Fitters set three joints of a robot arm to zero by eye, lining up a fixed reference with a cast groove 3 mm wide on the moving link. This piece is the fixed reference. It sits on a flat painted seat with two M3 threads 18 mm apart, and takes M3 × 8 cap screws with 5.5 mm heads. The narrowest of the seats is 31 mm wide along the screw line, over its rounded edges, and one seat ends 8 mm above that line. It carries no load, but must stay legible under coolant mist and wiping. Three go on each arm, so 900 a year.

Legibility for years in coolant mist decides the material: 304 stainless needs no coating that could fill or hide the line. One laser set-up engraves the tick and cuts the plate, so line and screw holes keep their places to each other.

The plate is 28 × 12 × 2 mm with 1.5 mm corners, which fits the 31 mm seat and stays 2 mm below the nearest edge. Two 3.4 mm holes, 18 mm apart, leave a little shift for setting the zero before the screws are tightened. The tick is 0.2 mm wide, 0.3 mm deep and 10 mm long. It is far finer than the 3 mm groove opposite, so the eye can centre it. The screw heads leave 12.5 mm free between them, and the tick stands in the middle of that.

The model, in build123d:

```python
"""Zero mark."""

import math
from dataclasses import dataclass, replace
from build123d import *

PITCH = {3: 0.5, 4: 0.7, 5: 0.8, 6: 1, 8: 1.25, 10: 1.5, 12: 1.75, 16: 2}
TAP_DRILL = {3: 2.5, 4: 3.3, 5: 4.2, 6: 5, 8: 6.8, 10: 8.5, 12: 10.2, 16: 14}
CLEARANCE = {3: 3.4, 4: 4.5, 5: 5.5, 6: 6.6, 8: 9, 10: 11, 12: 13.5, 16: 17.5}
DRILL_POINT, JIG_POINT = 140, 118  # carbide, and HSS
X = Vector(1, 0, 0)
Y = Vector(0, 1, 0)


def facing(origin, normal, x_dir=None):
    """A face's plane: its normal points out of the metal."""
    return Plane(origin, x_dir=x_dir or (Y if abs(Vector(normal).X) > 0.99 else X), z_dir=normal)


def leaning(angle, draft):
    """The normal of a cast wall that looks toward angle and leans back by its draft."""
    return Vector(*polar(1, angle), math.tan(math.radians(draft))).normalized()


def polar(r, angle, centre=(0, 0)):
    return centre[0] + r * math.cos(math.radians(angle)), centre[1] + r * math.sin(math.radians(angle))


def pair_of(u):
    return [(-u / 2, 0), (u / 2, 0)]


@dataclass(frozen=True)
class Holes:
    """A pattern of holes that starts on a plane. sink: a counterbore or spot face (diameter, height) above it."""
    plane: Plane
    points: list
    d: float
    depth: float
    kind: str = "drill"  # or "tap", "ream"
    through: bool = False
    sink: tuple = None
    point: int = DRILL_POINT

    @property
    def drilled(self):
        """Diameter and depth of the drill's full body."""
        d = {"drill": self.d, "tap": TAP_DRILL.get(self.d), "ream": self.d - 0.2}[self.kind]
        spare = self.through or self.kind == "ream" and self.point != JIG_POINT  # a jig reams to the floor
        return d, self.depth + (3 * PITCH[self.d] if self.kind == "tap" else 1.5 * spare)

    @property
    def reach(self):
        """How deep the finished diameter goes."""
        return self.depth + self.through * (2 * PITCH[self.d] if self.kind == "tap" else 0.5)

    def places(self, above=0):
        return [self.plane.location * Pos(u, v, above) for u, v in self.points]

    def from_behind(self):
        """The same through holes, drilled from their far side."""
        plane = self.plane.offset(-self.depth)
        return replace(self, plane=facing(plane.origin, -plane.z_dir, plane.x_dir), points=[(u, -v) for u, v in self.points],
            depth=self.depth + (self.sink or (0, 0))[1], sink=None)

    def opposite(self, play=0.2):
        """The holes that take the free ends of dowels pressed into these: a pilot centres the piece, and the dowel only clocks it."""
        return Holes(facing(self.plane.origin, -self.plane.z_dir, self.plane.x_dir), [(u, -v) for u, v in self.points], self.d + play, self.depth + 1)

    def within(self, place):
        """The same holes in the coordinates of a piece that stands at place."""
        return replace(self, plane=Plane(as_location(place).inverse() * self.plane.location))

    def threads(self):
        return [{"male": False, "d": self.d, "pitch": PITCH[self.d], "from": list(a.position), "to": list(b.position)}
            for a, b in zip(self.places(), self.places(-self.depth))]


@dataclass(frozen=True)
class Bolts:
    """Cap screws whose threads start on a plane, and whose heads bear grip above it."""
    plane: Plane
    points: list
    size: int
    length: int
    grip: float

    def taps(self, through=None):
        return Holes(self.plane, self.points, self.size, through or math.ceil(self.length - self.grip + 2 * PITCH[self.size]), "tap", bool(through))

    def clear(self, sink=None, thick=None):
        return Holes(self.plane.offset(self.grip), self.points, CLEARANCE[self.size], thick or self.grip, through=True, sink=sink)


def as_location(place):
    return place.location if isinstance(place, Plane) else place


def oblong(u, v, radius, plane=Plane.XY):
    with BuildSketch() as sketch:
        RectangleRounded(u, v, radius) if radius else Rectangle(u, v)
    return plane.location * sketch.sketch


J1_MARK = facing((-197, 0, 149), leaning(180, 1), -Y)
J1_MARK_BOLTS = Bolts(J1_MARK, pair_of(18), 3, 8, 2)


def round_holes(points, d):
    with BuildSketch() as sketch:
        with Locations(*points):
            Circle(d / 2)
    return sketch.sketch


MARK_PLATE, MARK_TICK = (28, 12, 2), 6


def mark_blank():
    with BuildSketch() as sketch:
        RectangleRounded(*MARK_PLATE[:2], 1.5)
        add(round_holes(J1_MARK_BOLTS.points, CLEARANCE[3]), mode=Mode.SUBTRACT)
    return sketch.sketch


with BuildPart() as part:
    extrude(mark_blank(), MARK_PLATE[2])
    extrude(oblong(0.2, 2 * MARK_TICK - 2, 0, Plane.XY.offset(MARK_PLATE[2])), -0.3, mode=Mode.SUBTRACT)

result = part.part
```
